This piece carries the right end of a crawler's tilting camera head. Measure x outward from the crawler's middle, y rearward from the tilt axis and z up from the deck.

The axis is at z = 58. The head's fixed trunnion has a shoulder at x = 82, then a 16 mm end with a flat on top, 7 mm above the axis, and a thread for a nut outside your piece. It mustn't turn under 0.15 N m of seal friction. The head weighs 1.2 kg, shared by two supports.

The deck has 3 mm dowels at x = 85, y = -30 and 130, standing up 4 mm, and M3 screws from below at x = 85, y = 35 and 65. M4 screws come from above at x = 93, y = -20, 50 and 118. The last two also hold the track, which is removed in service while the head stays aligned. A handle starts at x = 118. Salt water; 100 a year.

A foot under the M4 screws and an upright under the trunnion make an L, so I start from aluminium angle and profile both legs, then anodise.

Both legs are 6 mm thick. The M3 screws and the dowels enter the upright's lower edge, and 6 mm leaves 1.5 mm beside each thread. These two screws and the front M4 keep the head in place when the track's screws are out. The front dowel has a reamed hole and the rear one a slot 1 mm longer than wide, so their spacing may be out by 0.5 mm.

The upright is a triangle, 204 mm long at the deck, rising to an 18 mm radius round the 16 mm reamed bore. An M4 set screw comes down from the top onto the trunnion's flat. The load is small, so a pocket 3.5 mm deep lightens the inner face. It leaves a 2.5 mm web and a rim of about 7 mm along the long slope. The foot ends at x = 105, clear of the handle.

CAD program (build123d, mm):

```python
"""Right support.

Outward is -X here, and Z counts from the ground: the deck's top is at 67 and the tilt axis at 125.
"""

import math
from dataclasses import dataclass
from build123d import *

SIDES = (1, -1)  # left, right
X, Y, Z = Vector(1, 0, 0), Vector(0, 1, 0), Vector(0, 0, 1)
PITCH = {2: 0.4, 2.5: 0.45, 3: 0.5, 4: 0.7, 5: 0.8}  # ISO metric coarse
CLEARANCE = {2: 2.4, 2.5: 2.9, 3: 3.4, 4: 4.5}  # ISO 273 medium
CAP_HEAD = {2: (3.8, 1.5), 2.5: (4.5, 2), 3: (5.5, 2.5), 4: (7, 3)}  # ISO 4762: head, key
LEAD = 0.4  # lead-in chamfer
DOWEL_D = 3  # ISO 2338
DOWEL_SLOT = 1  # the rear dowel of a pair stands in a slot, H7 across and so much longer than wide
TRACK_X = 112
MOUNT_SCREW_X = 25.8
MOUNT_SCREW_Y = (60, 112)
DECK_Z, DECK_T = 62, 5
DECK_TOP = DECK_Z + DECK_T
SUPPORT_HOLE = (-21, 79)
SMALL_HOLE_D = 3
SUPPORT_X = {1: 71, -1: 82}  # the right support stands further out, beyond the slip ring
SUPPORT_T, SUPPORT_Y, SUPPORT_R, FOOT_X = 6, (-42, 162), 18, 105
FOOT_TOP, SUPPORT_OUT = DECK_TOP + SUPPORT_T, {s: x + SUPPORT_T for s, x in SUPPORT_X.items()}
SUPPORT_POCKET, SUPPORT_POCKET_DEEP = [(-8, 78), (133, 78), (22, 127), (22, 101), (-8, 101)], 3.5  # in the inner face
FOOT_CORNER_Y, FOOT_HOLE = (-3, 100), (89, 94)
SUPPORT_DOWEL_Y, SUPPORT_SCREW_Y = (-30, 130), (35, 65)  # from below; they keep the head set while a track is off
OFFSET_X = 19
OFFSET_Y = (50, 118)
FOOT_SCREWS = {1: (84, -20), -1: (OFFSET_X - TRACK_X, -20)}  # the right one
CLIP_SCREW = (-13, 112)
TILT_Z = 125
TRUNNION_END_D = 16
TRUNNION_FLAT = 7


def at(point, way=Z, across=None):
    """A place whose Z points along way."""
    return Plane(origin=point, z_dir=way, x_dir=across).location


def polar(r, angle):
    return r * math.cos(math.radians(angle)), r * math.sin(math.radians(angle))


def outline(corners):
    """A flat face through corners (x, y) or (x, y, radius)."""
    points, edges, arcs = [Vector(c[0], c[1]) for c in corners], [], []
    for k, (p, c) in enumerate(zip(points, corners)):
        radius = c[2] if len(c) > 2 else 0
        back, on = (points[k - 1] - p).normalized(), (points[(k + 1) % len(points)] - p).normalized()
        half = math.radians(back.get_angle(on)) / 2
        arcs.append((p + back * (radius / math.tan(half)), p + (back + on).normalized() * (radius / math.sin(half) - radius), p + on * (radius / math.tan(half))) if radius else (p, p, p))
    for k, (start, middle, end) in enumerate(arcs):
        if (start - arcs[k - 1][2]).length > 1e-6:
            edges.append(Edge.make_line(arcs[k - 1][2], start))
        if (end - start).length > 1e-6:
            edges.append(Edge.make_three_point_arc(start, middle, end))
    face = Face(Wire(edges))
    return face if face.normal_at().Z > 0 else -face


def chamfered(profile):
    """A turned profile's corners (r, z) or (r, z, chamfer) as plain points."""
    points = []
    for k, c in enumerate(profile):
        near = [profile[k - 1], profile[(k + 1) % len(profile)]] if len(c) > 2 else []
        points += [tuple(round(c[i] + (n[i] - c[i]) * c[2] / math.dist(n[:2], c[:2]), 4) for i in (0, 1)) for n in near] or [c]
    return points


def section(profile):
    """The half section that revolves about Z."""
    return Face(Wire.make_polygon([(r, 0, z) for r, z in chamfered(profile)]))


def across_x(x):
    """Sketch in (Y, Z), extrude toward +X."""
    return Plane.YZ.offset(x)


@dataclass(frozen=True)
class Drilling:
    """A hole that runs down Z from its mouth."""

    d: float
    depth: float
    through: bool = False
    pitch: float = 0  # tapped to depth
    fit: bool = False  # reamed or bored
    flat: bool = False  # flat floor
    sink: float = 0  # diameter of a cone at the mouth
    angle: float = 90  # that cone's
    counter: tuple = ()  # counterbore: diameter, depth
    slot: float = 0  # milled so much longer than wide, along X
    band: str = "H7"  # of a bored fit

    @property
    def core(self):
        return round(self.d - (0.2 if self.fit and not self.flat else self.pitch), 2)

    @property
    def drilled(self):
        return self.depth if self.through or self.flat else round(self.depth + 1.8 * self.pitch + 0.7 * self.fit, 1)

    def profile(self):
        r, core = self.d / 2, self.core / 2
        if self.counter:
            mouth = [(self.counter[0] / 2, 0), (self.counter[0] / 2, -self.counter[1]), (r, -self.counter[1])]
        else:
            mouth = [(self.sink / 2, 0), (r, (r - self.sink / 2) / math.tan(math.radians(self.angle / 2)))] if self.sink else [(r, 0)]
        pilot = [(core, -self.depth), (core, -self.drilled)] if self.drilled > self.depth else []
        point = 0 if self.through or self.flat else core / math.tan(math.radians(70))
        return [(0, 0), *mouth, (r, -self.depth), *pilot, (0, -self.drilled - point)]


def tapped(d, depth, through=False, pitch=0):
    return Drilling(d, depth, through, pitch or PITCH[d])


def clear(d, depth, counter=0):
    return Drilling(CLEARANCE[d], depth, True, counter=(CAP_HEAD[d][0] + 0.5, counter) if counter else ())


def reamed(d, depth, through=False):
    return Drilling(d, depth, through, fit=True, flat=d >= 8, sink=d + 1.5 * LEAD)


def dowel_slot(depth):
    return Drilling(DOWEL_D, depth, fit=True, flat=True, sink=DOWEL_D + 1.5 * LEAD, slot=DOWEL_SLOT)


HOLE_TABLE = []  # every hole cut in the piece, with its place


def slot_room(hole):
    """What a slot and its lead-in take away."""
    with BuildPart() as room:
        for width, depth, taper in ((hole.d, hole.depth, 0), (hole.sink, (hole.sink - hole.d) / 2, 45)):
            with BuildSketch(Plane(origin=(0, 0, 0), x_dir=X, z_dir=-Z)):
                SlotCenterToCenter(hole.slot, width)
            extrude(amount=depth, taper=taper)
    return room.part


def drill(hole, places):
    """Cuts the hole at each place in the piece that is being built."""
    HOLE_TABLE.extend((hole, place) for place in places)
    room = slot_room(hole) if hole.slot else Solid.revolve(section(hole.profile()), 360, Axis.Z)
    with Locations(*places):
        add(room, mode=Mode.SUBTRACT)


def dowel_seats(depth, pair, way):
    """A reamed hole for the front dowel of a pair, and for the rear one a slot that points at it."""
    front, rear = pair
    drill(reamed(DOWEL_D, depth), [at(front, way)])
    drill(dowel_slot(depth), [at(rear, way, Y)])


def mount_screws(side):
    """Through the deck: outer pair, inner pair."""
    outer, inner = ([(side * (TRACK_X + t * MOUNT_SCREW_X), y) for y in MOUNT_SCREW_Y] for t in SIDES)
    return outer, inner if side > 0 else [(OFFSET_X - TRACK_X, y) for y in OFFSET_Y]


def under_supports(ys, sides=SIDES):
    return [(s * (SUPPORT_X[s] + SUPPORT_T / 2), y) for s in sides for y in ys]


def tangent(point, turn):
    """Where a line from point touches the round top of a support."""
    away = math.degrees(math.atan2(point[1] - TILT_Z, point[0]))
    y, z = polar(SUPPORT_R, away + turn * math.degrees(math.acos(SUPPORT_R / math.dist(point, (0, TILT_Z)))))
    return y, TILT_Z + z


side = -1

front, rear, inside, heel = (SUPPORT_Y[0], FOOT_TOP), (SUPPORT_Y[1], FOOT_TOP), SUPPORT_X[side], SUPPORT_OUT[side] + 2
foot = [(inside, front[0]), (heel, front[0]), (FOOT_X, FOOT_CORNER_Y[0], 6), (FOOT_X, FOOT_CORNER_Y[1], 6), (heel, rear[0]), (inside, rear[0])]
from_below = lambda points: [at((x, y, DECK_TOP), -Z) for x, y in points]
with BuildPart() as piece:
    with BuildSketch(Plane.XY.offset(DECK_TOP)):
        add(outline(foot))
    extrude(amount=SUPPORT_T)
    with BuildSketch(across_x(inside)):
        with BuildLine():
            Polyline(tangent(front, -1), front, rear, tangent(rear, 1))
            RadiusArc(tangent(front, -1), tangent(rear, 1), SUPPORT_R)
        make_face()
    extrude(amount=SUPPORT_T, dir=X)
    with BuildSketch(across_x(inside)):
        add(outline([(*corner, 5.5) for corner in SUPPORT_POCKET]))
    extrude(amount=SUPPORT_POCKET_DEEP, mode=Mode.SUBTRACT)
    if side < 0:
        mirror(about=Plane.YZ, mode=Mode.REPLACE)
    else:
        drill(Drilling(9, SUPPORT_T, True), from_below([FOOT_HOLE]))
        drill(tapped(4, SUPPORT_T, True), [at((inside, *CLIP_SCREW), -X)])
    drill(reamed(TRUNNION_END_D, SUPPORT_T, True), [at((side * inside, 0, TILT_Z), -side * X)])
    drill(tapped(4, SUPPORT_R - TRUNNION_FLAT, True), [at((side * (inside + SUPPORT_T / 2), 0, TILT_Z + SUPPORT_R))])
    drill(clear(4, SUPPORT_T), from_below([FOOT_SCREWS[side], *mount_screws(side)[1]]))
    drill(Drilling(SMALL_HOLE_D, SUPPORT_T, True), [at((side * inside, *SUPPORT_HOLE), -side * X)])
    dowel_seats(4.5, [(x, y, DECK_TOP) for x, y in under_supports(SUPPORT_DOWEL_Y, [side])], -Z)
    drill(tapped(3, 7.8), from_below(under_supports(SUPPORT_SCREW_Y, [side])))

result = piece.part
```
